Design the front cover of the robot's torso, with the visitor's touchscreen in it. Measure from the middle plane, the wheel axle and the floor.

It meets the back cover on an upright plane 60 mm behind the axle, where the torso is 414 mm wide at 950 mm height. The top cover begins at 1,147.5 mm. A belly shell rises inside it to 922 mm and should stay visible in the middle of the front. Stay within 340 mm ahead of the axle.

The screen's glass is 290 x 212 mm and lies 32° from level, its middle 104 mm ahead of the axle and 1,044 mm up. Keep its 261 x 163 mm picture open and leave room for a seal. On each side, M5 screws pass 35 mm ahead of the seam at 975 and 1,053 mm, with a 20 mm cable hole between. Visitors lean on the edge below the screen with 100 N; separate ribs will back it. 20 a year, indoors, in white.

This is a large, deep, curved cover at 20 a year, so it is thermoformed from ABS to a 3 mm wall. One forming tool is affordable where an injection mould isn't.

The tool parts toward the front, and that shapes everything. The sides lean in by 2.6° from the seam. The screen lies in a recess whose lower ledge flares 61° from the screen's normal. As that normal points 58° upward, the ledge still falls 3° toward the front and releases.

The opening is 264 x 176 mm, so the glass laps behind it by 13 mm at the sides and about 18 mm above and below. An 8 mm margin runs round the opening before the recess walls rise, and the seal bears on its back. The radius at the walls' foot takes 1 to 2 mm of its flat.

The recess walls rise from this margin in a 3 mm radius, as much as the wall, because formed sheet thins in a sharp edge or doesn't follow the tool. Behind, the radius is 6 mm. As the opening is cut upright through the sloping wall, that leaves the seal a flat back about 7 mm wide at the sides, 8 mm above and 5 mm below.

The opening and a notch up to 904 mm, which shows the belly, are routed after forming. The side holes, 5.5 mm for the screws and 20 mm for the cables, are drilled in a jig.

The model, in build123d:

```python
"""Chest."""

import functools
import math
from bisect import bisect
from build123d import *

WALL = 3  # of all formed covers
SEAM = 0.5  # half the gap between a front and a rear cover
LEAN = 2.6  # draft of the torso's halves
TORSO_SEAM = 60
TORSO_PARTING = (TORSO_SEAM, LEAN)
TORSO = [(738, 170, -228, 194, 3.5, 2.7), (780, 177, -263, 208, 4, 2.9), (822, 188, -283, 222, 4.6, 3.2), (860, 198, -292, 233, 5, 3.5), (904, 205, -296, 242, 5.3, 4), (950, 207, -299, 248, 5.4, 4.5),
         (978, 207, -293, 250, 5.4, 4.7), (1000, 207, -272, 250, 5.4, 4.8), (1040, 207, -203, 250, 5.4, 5), (1100, 207, -96, 248, 5.2, 5), (1147, 205, -14, 244, 5, 5), (1175, 203, 30, 241, 5, 5)]
CHEST_Z = 820
CHEST_TOP = 1147
CHEST_NOTCH = [(-218, CHEST_Z - 24, 0), (-146, 828, 50), (-82, 904, 25), (82, 904, 25), (146, 828, 50), (218, CHEST_Z - 24, 0)]  # x, z, radius
SCREEN_AT, SCREEN_SLOPE = (-107, 1048), 32  # y and z of the opening's middle
SCREEN_W, SCREEN_L, RECESS_MARGIN, RECESS_CORNER, RECESS_ROUND = 264, 176, 8, 10, 7
RECESS_FLARE = (48, 34, 61)  # of the sides, the upper wall and the ledge, from the screen's normal
RECESS_FOOT = 3  # radius in which these rise from the recess's floor; formed sheet needs about its wall
POD_SCREWS, POD_WAY, POD_WAY_D = [(-35, 975), (-35, 1053)], (-35, 1014), 20  # y and z in the frame of a pod, the lamp and loudspeaker case on each side of the chest
CLEAR = {2.5: 2.9, 3: 3.4, 4: 4.5, 5: 5.5, 6: 6.6, 8: 9, 10: 11}
SIDES = (1, -1)
FAR = 500
ALL = (-4 * FAR, 4 * FAR)
FRONT_VIEW = Plane.XZ  # x, z; its normal points to the front


def sin(degrees):
    return math.sin(math.radians(degrees))


def cos(degrees):
    return math.cos(math.radians(degrees))


def tan(degrees):
    return math.tan(math.radians(degrees))


def rounded(corners, inset=0):
    """A face through corners (x, y, radius), which run either way round, drawn inset smaller all round."""
    spots = [Vector(c[0], c[1]) for c in corners]
    if sum(a.cross(b).Z for a, b in zip(spots, spots[1:] + spots[:1])) < 0:
        return rounded(corners[::-1], inset)
    runs = []
    for k, at in enumerate(spots):
        into, out = (at - spots[k - 1]).normalized(), (spots[(k + 1) % len(spots)] - at).normalized()
        turn = math.atan2(into.cross(out).Z, into.dot(out))
        inward = Vector(-into.Y - out.Y, into.X + out.X).normalized()
        at += inward * (inset / math.cos(turn / 2))
        r = corners[k][2] - math.copysign(1, turn) * inset if corners[k][2:] and corners[k][2] else 0
        reach = r * math.tan(abs(turn) / 2)
        runs.append((at - into * reach, at + inward * math.copysign(r / math.cos(turn / 2) - r, turn), at + out * reach))
    edges = []
    for before, run in zip(runs[-1:] + runs, runs):
        edges += [Edge.make_line(before[2], run[0])] if (before[2] - run[0]).length > 1e-6 else []
        edges += [Edge.make_three_point_arc(*run)] if (run[2] - run[0]).length > 1e-6 else []
    return Face(Wire(edges))


def oblong(half_x, half_y, r, at=(0, 0)):
    return [(at[0] + i * half_x, at[1] + j * half_y, r) for i, j in ((-1, -1), (1, -1), (1, 1), (-1, 1))]


def block(x, y, z):
    return Solid.make_box(x[1] - x[0], y[1] - y[0], z[1] - z[0], Plane((x[0], y[0], z[0])))


def prism(plane, corners, depth):
    """The outline on that plane, drawn out along its normal."""
    return Solid.extrude(plane * rounded(corners), plane.z_dir * depth)


def row_at(rows, z):
    """The sizes at z, on curves that pass through the rows and never overshoot them."""
    rates = [[(v - u) / (b[0] - a[0]) for u, v in zip(a, b)] for a, b in zip(rows, rows[1:])]
    slopes = [rates[0], *([2 * p * q / (p + q) if p * q > 0 else 0 for p, q in zip(a, b)] for a, b in zip(rates, rates[1:])), rates[-1]]
    k = min(max(bisect([r[0] for r in rows], z) - 1, 0), len(rows) - 2)
    h = rows[k + 1][0] - rows[k][0]
    t = (z - rows[k][0]) / h
    return [(1 + 2 * t) * (1 - t) ** 2 * a + t * (1 - t) ** 2 * h * p + t * t * (3 - 2 * t) * b + t * t * (t - 1) * h * q for a, b, p, q in zip(rows[k], rows[k + 1], slopes[k], slopes[k + 1])][1:]


def on_skin(rows, parting, z, turn, inset=0):
    """The point at height z that lies inset under the skin, and the skin's normal there. turn: 0 on the right, 90 behind, -90 in front."""
    seam, lean = parting

    def at(z, turn):
        half, front, rear, *fullness = row_at(rows, z)
        depth, n = (rear - seam, fullness[-1]) if turn > 0 else (front - seam, fullness[0])
        size = (abs(cos(turn)) ** n + abs(sin(turn)) ** n) ** (-1 / n)
        rise = abs(sin(turn)) * size
        return Vector((half - tan(lean) * abs(depth) * rise) * cos(turn) * size, seam + depth * rise, z)

    level = z
    for _ in range(4 if inset else 1):
        normal = (at(level, turn + 0.01) - at(level, turn - 0.01)).cross(at(level + 0.5, turn) - at(level - 0.5, turn)).normalized()
        point, level = at(level, turn) - normal * inset, z + normal.Z * inset
    return Vector(point.X, point.Y, z), normal


def lofted(rows, parting, low, high, inset=0, step=14, spots=36, smooth=False):
    """A smooth body through rows, inset under the skin, with a front and a rear face that meet at the parting, in a ridge for their draft or smooth."""
    count, sections = round((high - low) / step), []
    for z in (low + (high - low) * k / count for k in range(count + 1)):
        right = Vector(on_skin(rows, parting, z, 0.02, inset)[0].X, parting[0], z)
        halves = [[right, *(on_skin(rows, parting, z, way * 180 * k / spots, inset)[0] for k in range(1, spots)), Vector(-right.X, right.Y, z)] for way in SIDES]
        pace = (halves[0][1].Y - halves[1][1].Y) / 2
        ways = [[Vector(0, pace), Vector(0, -pace)], [Vector(0, -pace), Vector(0, pace)]] if smooth else [None, None]
        sections.append(Wire([Edge.make_spline(points, way, parameters=list(range(spots + 1)), scale=False) for points, way in zip((halves[0], halves[1][::-1]), ways)]))
    return Solid.make_loft(sections)


def facing(point, way):
    """A place at point whose z points that way."""
    return Plane(point, z_dir=way).location


SCREEN_PLANE = Plane(Pos(0, *SCREEN_AT) * Rot(SCREEN_SLOPE, 0, 0))


@functools.cache
def torso_body(inset=0):
    return lofted(TORSO, TORSO_PARTING, CHEST_Z - 28 - inset / 2, CHEST_TOP + 20 + inset / 3, inset, step=11)


def recess(inset=0):
    """The hollow in which the screen lies."""
    sides, upper, ledge = RECESS_FLARE
    with BuildPart() as hollow:
        for h in (-inset, 90):
            x, top, low = (size / 2 + RECESS_MARGIN + h * tan(flare) + inset / cos(flare) for size, flare in ((SCREEN_W, sides), (SCREEN_L, upper), (SCREEN_L, ledge)))
            with BuildSketch(SCREEN_PLANE.offset(h)):
                add(rounded(oblong(x, (top + low) / 2, RECESS_CORNER + inset / 2, (0, (top - low) / 2))))
        loft(ruled=True)
    return hollow.part


@functools.cache
def chest_body(inset=0):
    with BuildPart() as body:
        add(torso_body(inset))
        add(recess(inset), mode=Mode.SUBTRACT)
        fillet([edge for face in body.faces() for rim in face.inner_wires() for edge in rim.edges()], RECESS_ROUND - inset)
        fillet(body.faces().filter_by(SCREEN_PLANE)[0].edges(), RECESS_FOOT + inset)  # round the recess's floor
    return body.part


def pod_frame(side):
    """A pod's place: on the chest's side, which leans in toward the front."""
    return Pos(side * TORSO[5][1], TORSO_SEAM) * Rot(0, 0, -side * LEAN)


SCREEN_OPENING = oblong(SCREEN_W / 2, SCREEN_L / 2 * cos(SCREEN_SLOPE), 7, (0, SCREEN_AT[0]))  # seen from above


def pod_side(side, y, z, x=0):
    """A place in the pod's frame that looks outward."""
    return facing((side * x, y, z), (side, 0, 0))


@functools.cache
def make_chest():
    with BuildPart() as chest:
        add(chest_body())
        add(chest_body(WALL), mode=Mode.SUBTRACT)
        add(block(ALL, (-FAR, TORSO_SEAM - SEAM), (CHEST_Z, CHEST_TOP)), mode=Mode.INTERSECT)
        add(prism(FRONT_VIEW, CHEST_NOTCH, FAR), mode=Mode.SUBTRACT)
        add(prism(Plane.XY.offset(SCREEN_AT[1] - SCREEN_L / 2), SCREEN_OPENING, SCREEN_L), mode=Mode.SUBTRACT)
        for side in SIDES:
            with Locations(*[pod_frame(side) * pod_side(side, *at) for at in POD_SCREWS]):
                Hole(CLEAR[5] / 2, 2 * WALL)
            with Locations(pod_frame(side) * pod_side(side, *POD_WAY)):
                Hole(POD_WAY_D / 2, 2 * WALL)
    return chest.part


result = make_chest()
```
